Long compression springs help to lift a loading ramp, and would buckle without a rod inside them. Distances are along the rod from the pivot at its lower end.

- Lower spring seat: weldable steel, 10 mm thick, its upper face at 100 mm, fixed to the rod. Below it, two 10 mm fork plates, 40 mm apart, run from the pivot to the seat, one on either side of the rod's line. Between them the pivot's spacer reaches out to 17 mm.
- Upper seat: 20 mm thick, centred at 1,050 mm with the ramp up and at 659 mm with it down. It slides on the rod; its bore is made to suit.
- A tube of 51 mm bore surrounds the rod for 510 mm above the lower seat.
- Allow 600 N sideways at the upper seat with the ramp down.
- The upper seat must not slip off when the ramp is up and the pivot is undone.
- Mud, salt, little care.
- 800 a year.

The side force bends the rod most at the lower seat, 559 mm away with the ramp down: 600 x 559 = 335 Nm. A 36 mm bar has a section modulus of 4,580 mm³, so it sees 73 MPa. It also leaves 7.5 mm all round inside the 51 mm tube.

The length follows from the raised ramp. The upper seat then ends at 1,060 mm, and the rod must pass it with room for a stop. At 1,070 mm long, starting 80 mm from the pivot, it reaches 1,150 mm. The lower end stands 10 mm through its seat, between the fork plates, with 2 mm to spare on each side. That leaves a ledge for a weld on the two open sides only. The main weld is therefore a 5 mm fillet all round on the seat's upper face, made before the tube goes on; it fits in the 7.5 mm gap. Its 3.5 mm throat has a section modulus of about 3,560 mm³, so 335 Nm puts 94 MPa on it.

An 8 mm cross hole, 20 mm from the tip, takes a spring pin. With the ramp up, the pin sits about 66 mm beyond the seat, so it never touches in use.

Plain S355 round bar is sawn and drilled; nothing here needs turning.

CAD program (FreeCAD, mm):

```python
"""Guide rod, along y about its middle, which lies 615 mm from the pivot; the upper end, with the cross hole, is at -y."""

import FreeCAD as App
import Part
from FreeCAD import Vector

ROD_D = 36
ROD_L = 1070
ROD_PIN, ROD_PIN_AT = (8, 1.5, 50), ROD_L / 2 - 20
d = ROD_D
length = ROD_L
cross_holes = [-ROD_PIN_AT]
hole = ROD_PIN[0]

part = Part.makeCylinder(d / 2, length, Vector(0, -length / 2, 0), Vector(0, 1, 0))
for y in cross_holes:
    part = part.cut(Part.makeCylinder(hole / 2, 2 * d, Vector(-d, y, 0), Vector(1, 0, 0)))

result = part
Part.show(result)
```
